- Holds the two outlets for a gripper on a robot's wrist: an air union with an M14 thread, 17 mm across flats, and an electric socket with an M16 thread, 19 mm across flats. Both face forwards, and their lines arrive from behind.
- Datum: the wrist's pivot axis and the flat outer face of its ear.
- The ear has two M5 threads 116 mm ahead of the pivot, one 27 mm below its level and one 5 mm above.
- Room: the wrist's housing begins 58 mm below pivot level. A levelling rod sweeps down to 38 mm above it.
- A snagged gripper lead may pull with 100 N.
- Fitters plug and unplug by hand. Dry hall with dust.
- 300 a year.

Two fittings on an upright wall with a foot under it make a plain angle. At this load 2 mm DC01 sheet is enough, laser-cut with all its holes and folded once.

The fittings' centres stand 24 mm apart. Their hexagons reach 9.8 and 11.0 mm from centre, so 3 mm stays free between the corners. The holes are 14.4 and 16.4 mm. The centres are 20 mm above the ear, which keeps the hexagons clear of the foot.

The wall is 66 mm wide and 33 mm high, and lies between 52 mm below and 14 mm above pivot level, inside the room given. The foot runs 25 mm forwards, under the fittings, and takes both M5 screws. A pull of 100 N acts 18 mm above the foot: 1.8 N m on a 66 x 2 mm section is 41 MPa.

The model, in build123d:

```python
"""Outlet bracket. x runs forwards from the wrist's pivot axis and y upwards; z runs outwards along that axis, with the ear's outer face at z = 53."""

import math
from typing import NamedTuple
from build123d import *

X = Vector(1, 0, 0)
Z = Vector(0, 0, 1)
PITCH = {3: 0.5, 4: 0.7, 5: 0.8, 6: 1.0, 8: 1.25, 10: 1.5, 16: 2.0}
CLEAR = {3: 3.4, 4: 4.5, 5: 5.5, 6: 6.6, 8: 9.0, 10: 11.0}
DRILL_POINT, JIG_POINT = 140, 118


class Holes(NamedTuple):
    """Like holes in one face. kind: through, blind, tap, tap through, ream or ream through; sink: a counterbore's diameter and depth; fine: a fine pitch."""
    at: list
    out: Vector
    d: float
    depth: float
    kind: str = "through"
    sink: tuple = ()
    point: float = DRILL_POINT
    fine: float = 0

    @property
    def pitch(self):
        return self.fine or PITCH[self.d]

    @property
    def drill(self):
        return round(self.d - self.pitch, 2) if "tap" in self.kind else self.d - 0.2 if "ream" in self.kind else self.d

    @property
    def drill_depth(self):
        return self.depth + (1.6 * self.pitch if self.kind == "tap" else 0.6 if self.kind == "ream" else 0)

    def profile(self):
        r, core = self.d / 2, self.drill / 2
        mouth = [(self.sink[0] / 2, 0), (self.sink[0] / 2, -self.sink[1]), (r, -self.sink[1])] if self.sink else [(r, 0)]
        if "through" in self.kind:
            return [(0, 0), *mouth, (r, -self.depth), (0, -self.depth)]
        point = core / math.tan(math.radians(self.point / 2))
        if self.kind == "ream" and self.point == JIG_POINT:  # a hand-fed reamer runs to the drill's shoulder
            return [(0, 0), *mouth, (r, -self.drill_depth), (core, -self.drill_depth), (0, -self.drill_depth - point)]
        below = [(core, -self.depth), (core, -self.drill_depth)] if core < r else []
        return [(0, 0), *mouth, (r, -self.depth), *below, (0, -self.drill_depth - point)]


SHEET, BEND_R = 2, 2
AIR_THREAD = 14
TOOL_THREAD = 16
EAR_IN = 45
EAR_OUT = 53
OUTLET_X, OUTLET_FOOT, OUTLET_H, OUTLET_Y, OUTLET_Z = 100, 25, 33, (-52, 14), 73  # the bracket of the gripper's air union and socket
OUTLETS = [(-39, AIR_THREAD), (-15, TOOL_THREAD)]
OUTLET_SEAT_HOLES = Holes([(116, y, EAR_OUT) for y in (-27, 5)], Z, 5, EAR_OUT - EAR_IN, "tap through")


def rounded(points, plane=Plane.XY):
    """A polygon; a third number is the radius of that corner."""
    with BuildSketch() as sketch:
        with BuildLine():
            Polyline([p[:2] for p in points], close=True)
        make_face()
        for x, y, *radius in points:
            if radius:
                fillet(sketch.vertices().sort_by_distance((x, y, 0))[0], radius[0])
    face = sketch.sketch.face()
    return plane * (face if face.normal_at().Z > 0 else -face)


def across(y):
    """The plane at y, with x and z as its own x and y; its normal is -Y."""
    return Plane.XZ.offset(-y)


def turned(points):
    """A solid of revolution about Z from its half section (r, z)."""
    with BuildPart() as part:
        revolve(rounded(points, Plane.XZ), Axis.Z)
    return part.part


def cut(*features):
    """Takes holes and seats out of the part that is being built."""
    for feature in features:
        profile = feature.profile()
        tool = turned([(0, 0.6), (profile[1][0], 0.6), *profile[1:]])
        with Locations(*[Plane(p, z_dir=feature.out) for p in feature.at]):
            add(tool, mode=Mode.SUBTRACT)


def strip(points, thickness, radius, plane):
    """The section of a bent sheet: points run along one face, the metal lies to their left, radius is inside each bend."""
    ways = [(Vector(*b) - Vector(*a)).normalized() for a, b in zip(points, points[1:])]
    one, other = [], []
    for point, before, after in zip(points, ways[:1] + ways, ways + ways[-1:]):
        normal = Z.cross(before + after) / (1 + before.dot(after))
        far, turn = Vector(*point) + normal * thickness, before.cross(after).Z
        one.append((*point, *([radius + thickness * (turn > 0)] if abs(turn) > 1e-6 else [])))
        other.append((far.X, far.Y, *([radius + thickness * (turn < 0)] if abs(turn) > 1e-6 else [])))
    return rounded(one + other[::-1], plane)


def punch(points, out, d):
    cut(Holes(points, out, d, SHEET))


with BuildPart() as bracket:
    section = [(OUTLET_X, EAR_OUT + OUTLET_H), (OUTLET_X, EAR_OUT), (OUTLET_X + OUTLET_FOOT, EAR_OUT)]
    extrude(strip(section, SHEET, BEND_R, across(OUTLET_Y[1])), OUTLET_Y[1] - OUTLET_Y[0])
    punch(OUTLET_SEAT_HOLES.at, -Z, CLEAR[5])
    for y, d in OUTLETS:
        punch([(OUTLET_X, y, OUTLET_Z)], -X, d + 0.4)

result = bracket.part
```
